Job: turn the pull of a draw link into the curl of the ring finger on a wearable wooden hand. One per hand, 5,000 a year.

Count from the fixed pivot, a 2 mm pin. The fingertip's heel pin is 60.8 mm forward and 11.3 mm up. The draw pin is 15.5 mm forward and 16.5 mm up. Both are 2 mm. The draw link runs 3.6 degrees askew, so its pin crosses this part at that angle. It pulls with up to 23 N.

The part swings back through 62 degrees and must then land on a fixed stop. The stop's face is 2 mm long, 5 to 7 mm from the pivot, and expects a straight rear edge that passes 4.3 mm from the pivot and spreads by 1.3 degrees from the line to the draw pin. The part has one 4.1 mm layer. A fixed spacer, 9 mm across, shares that layer: it sits on the knuckle pin, 14 mm forward of the pivot and level with it. The pins are dry wood.

Three pins and a stop make this a bent lever: a long arm to the fingertip and a short leg down to the pivot. The hollow between them keeps 1.3 mm off the knuckle pin's spacer. It is laser cut from 4 mm birch plywood, with the pin holes drilled.

The pivot and heel holes are 2.2 mm. The draw pin crosses at 3.6 degrees, which shifts it by 4 × tan 3.6° = 0.25 mm through the thickness. A 2.2 mm hole would bind, so this one is 2.6 mm.

The leg has a radius of 4.3 mm at the pivot and 4.8 mm at the draw pin, so its rear edge lies flat on the stop at full curl. There it works as a lever: 23 N, about 17 mm beyond the stop, gives about 390 N mm. The leg is 8.7 mm deep, 50 mm³, so that is 8 MPa.

The long arm is 11 to 12 mm deep, and a 4 mm fillet eases the corner where it meets the leg.

The model, in CadQuery:

```python
"""Ring straight link. X runs rearward and Y up from the knuckle pin, which lies 14 mm forward of the fixed pivot (ROOT)."""

from math import asin, atan2, cos, degrees, dist, radians, sin, tan
import cadquery as cq

PLY = 4
FREE = 2.2  # drilled hole that turns on a 2 mm wooden pin
ROOT = (14, 0)  # pivot of the straight link
WRIST = (-1.5, 16.5)
HEEL = (10.7, -8.2)  # from a fingertip's front pivot to its heel pin
LEG_FOOT, LEG_HEAD = 4.3, 4.8  # radii of the straight link at ROOT and WRIST
INDEX_SPAN = (-57.5, 19.5)
RING_FORK_BORE = 2.6


class Boss:
    """A circle that a contour runs round; a hollow if r is negative."""

    def __init__(self, centre, r):
        self.centre = centre
        self.r = r


def polar(r, angle, about=(0, 0)):
    return about[0] + r * cos(radians(angle)), about[1] + r * sin(radians(angle))


def bearing(a, b):
    return degrees(atan2(b[1] - a[1], b[0] - a[0]))


def plus(a, b):
    return a[0] + b[0], a[1] + b[1]


def contour(*nodes):
    """A closed wire of lines and tangent arcs, counter-clockwise through corners (x, y), rounded corners (x, y, radius) and bosses."""
    rings = [n if isinstance(n, Boss) else Boss(n[:2], 0) for n in nodes]
    ways = [
        bearing(a.centre, b.centre) - degrees(asin((b.r - a.r) / dist(a.centre, b.centre)))
        for a, b in zip(rings, rings[1:] + rings[:1])
    ]
    bends = []
    for k, (node, ring) in enumerate(zip(nodes, rings)):
        turn = (ways[k] - ways[k - 1]) % 360
        if not isinstance(node, Boss) and len(node) == 3:
            r = node[2] if turn < 180 else -node[2]
            ring = Boss(polar(r, ways[k - 1] + 90, polar(-r * tan(radians(turn / 2)), ways[k - 1], node)), r)
        turn -= 360 * (ring.r < 0)
        bends.append([polar(ring.r, ways[k - 1] - 90 + turn * part, ring.centre) for part in (0, 0.5, 1)])
    outline = cq.Workplane("XY").moveTo(*bends[-1][2])
    for start, middle, end in bends:
        outline = outline.lineTo(*start)
        if dist(start, end) > 1e-6:
            outline = outline.threePointArc(middle, end)
    return outline.close()


span = INDEX_SPAN
fork_bore = RING_FORK_BORE

heel = plus(span, HEEL)
result = (
    # the leg down to ROOT
    contour(
        Boss(heel, 4.2),
        (WRIST[0] - 0.5, WRIST[1] - 6, 4),
        Boss(ROOT, LEG_FOOT),
        Boss(WRIST, LEG_HEAD),
        (heel[0] + 1, heel[1] + 8.5, 9),
    )
    .pushPoints([heel, ROOT])
    .circle(FREE / 2)
    .pushPoints([WRIST])
    .circle(fork_bore / 2)
    .extrude(PLY)
)
```
